This part keeps the dust in the bin of a robot vacuum cleaner while about 1.6 litres of air a second pass upward to the fan. It lies in a recess of the bin's lid, 107 x 42 mm with corners of 4 mm radius, against a flat rim 1.3 mm wide and a few ribs; taking that rim as datum, a soft frame is plugged in from below until its face stands 0.75 mm under it, leaving seven windows of 13.7 x 38 mm open. Customers take it out to knock or replace it, the fan can spare about 70 Pa here, and 100,000 go into new robots each year.

With only 70 Pa to spend, the air has to pass slowly. The seven windows leave about 3,500 mm² open once the lid's ribs are taken off, so 1.6 litres a second pass at 0.46 m/s. A flat sheet is enough at that speed, and it is cheap to replace.

I choose polyester felt 1 mm thick. The frame leaves 0.75 mm, so the edge is squeezed by a quarter all round and dust cannot slip past it. The ribs above bear the suction, so the felt needs no stiffening of its own.

The sheet is cut on a steel-rule die to 106.4 x 41.4 mm with corners of 3.7 mm. That leaves 0.3 mm on each side, so it drops in without buckling and still laps the rim by about 1 mm. Both faces are alike and it fits either way round. The pressure loss of the chosen felt, clean and dusty, is to be tested.

The model, in OpenSCAD:

```openscad
// Filter, not yet squeezed. Its lower face is at z = 0; the rim of the lid's recess touches its upper face, at z = 1.

$fn = 96;

FILTER = [107, 42];
FILTER_T = 1;
FILTER_R = 4;

module oblong(w, l, r) {
    offset(r = r)
        square([w - 2 * r, l - 2 * r], center = true);
}

module filter_outline(grow) {
    oblong(FILTER[0] + 2 * grow, FILTER[1] + 2 * grow, FILTER_R + grow);
}

linear_extrude(height = FILTER_T)
    filter_outline(-0.3);
```
